On a training conveyor an air cylinder reaches over the belt and leads pucks off sideways. Needed: the tip for its rod, 120 a year.

- Pucks are 24 across and 15 high. The belt brings them at about 100 mm/s, and they slide along the tip's side at about 60 mm/s.
- The rod is level, 11 mm above the belt, and crosses it at 38° from square.
- The rod has an M6 thread and a lock nut. Datum is the nut's front face, beyond which 10 mm of thread stand out.
- With the rod in, the belt's near edge is 46 mm ahead of the datum along the axis, and pucks must pass freely.
- The stroke is 50 mm. With the rod out, the belt's far edge is 28 mm ahead, and a chute's wall begins at about 35 mm.
- The push is 68 N, and students' fingers can get in front of it.

The length follows from the two ends of the stroke. At 30 mm the tip just passes the belt's far edge at 28, so no puck slips round it, and it stops short of the chute's wall at 35. Drawn in, it stays clear of the passing pucks.

A diameter of 16 mm leaves 3 mm over the belt, and meets the puck 4 mm below its top.

It is turned from 6061 bar, whose round, smooth side lets a puck slide along at any angle of rotation. The piece therefore needs no keying, only the lock nut. The nose is rounded by 7 mm, which leaves a flat of just 2 mm and no edge to cut a finger or catch a puck.

The M6 thread is 14 deep over a 17 mm core hole, so the rod's 10 mm never bottoms before the nut locks.

CAD program (build123d, mm):

```python
"""Gate."""

from build123d import *

PITCH = {3: 0.5, 4: 0.7, 5: 0.8, 6: 1.0}
EDGE = 0.5  # lead-in chamfers
GATE_D = 16
GATE_L = 30
CYL_ROD = 6
ROD_END_TAP = 14
GATE_DOME = 7
UP = (0, 0, 1)
DOWN = (0, 0, -1)
RIGHT = (1, 0, 0)
BACK = (0, 1, 0)
ABOVE = (Align.CENTER, Align.CENTER, Align.MIN)
CUT = Mode.SUBTRACT


def at(x, y, z, axis=UP, side=None):
    """A place whose z points along axis, and whose x points along side."""
    return Plane((x, y, z), side or (BACK if axis[0] else RIGHT), axis).location


def barrel(d, z0, z1, mode=Mode.ADD):
    with Locations((0, 0, (z0 + z1) / 2)):
        Cylinder(d / 2, abs(z1 - z0), mode=mode)


def tapped(size, depth, drilled=None):
    """A thread down from the current places, with three pitches of core hole under it."""
    barrel(size, 0, -depth, CUT)
    barrel(size - PITCH[size], 0, -(drilled or depth + 3 * PITCH[size]), CUT)


diameter = GATE_D
length = GATE_L
ease = fillet
nose = GATE_DOME

with BuildPart() as part:
    Cylinder(diameter / 2, length, align=ABOVE)
    ease(part.edges().group_by(Axis.Z)[-1], nose)
    chamfer(part.edges().group_by(Axis.Z)[0], EDGE)
    with Locations(at(0, 0, 0, DOWN)):
        tapped(CYL_ROD, ROD_END_TAP)

result = part.part
```
